- Hangs a toy boat's thin hull from a bracket on its body, one at each end.
- Heights are above the keels. The hull's bridge is 0.75 mm thick, with its top at 30.5 mm. Its window is 12.6 mm wide, has corners of 1.3 mm radius and runs from 0.1 mm inside the bracket's front face to 14.9 mm outside it.
- The bracket's front face is flat, with a 3.2 mm hole on the centre line at 38.2 mm. From 41.0 to 43.5 mm a bar stands 1.8 mm proud of it.
- A pin with a 4.2 mm shoulder holds the piece to the bracket; it allows 3.2 mm under its shoulder.
- Load: hull, cargo and the push of two foam pads, taken as 2 N for each hanger.
- Goes in by hand from above, after body and hull are together.
- 200,000 a year; wet.

The hull has to be caught from below through a window, so this is a hook. A foot 10 mm wide, 5 mm long and 1.6 mm thick goes down through the window, then slides inward under the bridge. Foot and leg together are 8.2 mm deep, which passes the 15 mm window easily. With 2 N at the foot's tip, the bending stress is 2 × 5 / (10 × 1.6² / 6) = 2.3 MPa, little for ABS.

The foot's top lies 0.05 mm under the bridge, so the hull doesn't rattle. The leg is 12.3 mm wide and centres the hull in its window.

One pin alone would let the hanger swing. Its upper end is therefore rebated by 1.85 mm, so that a shoulder sits close under the bracket's bar and keeps it upright. The plate is 3.2 mm thick to suit the pin. It is injection moulded with the foot and the hole along the pull.

The part in CadQuery (millimetres):

```python
"""Hanger. Its back lies on z = 0 against the bracket; the foot hooks under the bridge."""

import cadquery as cq

HOLE = 3.2
DRAFT = 0.6
EDGE_BLEND = 0.4
SHEET = 0.75
BRIDGE_Z = 30.5
WINDOW_W = 12.6
BRACKET_T = 5
BRACKET_PLATE_T = 3.2
BRACKET_BAR = (41, 43.5)
BRACKET_ROWS = (33.4, 38.2)
HANGER_T = 3.2
HANGER_W = 14.4
HANGER_TOP = 43.3
HANGER_FOOT = (10, 1.6, 5)

width, height, length = HANGER_FOOT
foot_top, leg = BRIDGE_Z - SHEET - 0.05, WINDOW_W - 0.3

face = (
    cq.Workplane("XY", origin=(0, BRIDGE_Z + 0.3, 0))
    .box(HANGER_W, HANGER_TOP - BRIDGE_Z - 0.3, HANGER_T, centered=(True, False, False))
    .edges("|Z and >Y")
    .fillet(2)
    .faces(">Z")
    .edges("not <Y")
    .fillet(EDGE_BLEND)
)
neck = (
    cq.Workplane("XZ", origin=(0, foot_top - height, 0))
    .polyline([(-width / 2, 0), (width / 2, 0), (leg / 2, 1.2), (leg / 2, HANGER_T), (-leg / 2, HANGER_T), (-leg / 2, 1.2)])
    .close()
    .extrude(foot_top - height - BRIDGE_Z - 0.3)
)
foot = (
    cq.Workplane("XY", origin=(0, foot_top - height / 2, 0))
    .rect(width, height)
    .extrude(-length, taper=DRAFT)
)
# a rebate under the bracket's bar keeps it upright
rebate = cq.Workplane("XY", origin=(0, BRACKET_BAR[0] - 0.05, 0)).box(
    HANGER_W, HANGER_W, BRACKET_T - BRACKET_PLATE_T + 0.05, centered=(True, False, False)
)
hanger = (
    face.union(neck)
    .union(foot)
    .cut(rebate)
    .copyWorkplane(cq.Workplane("XY", origin=(0, 0, HANGER_T)))
    .pushPoints([(0, BRACKET_ROWS[1])])
    .cskHole(HOLE, HOLE + 0.4, 90)
)

result = hanger
```
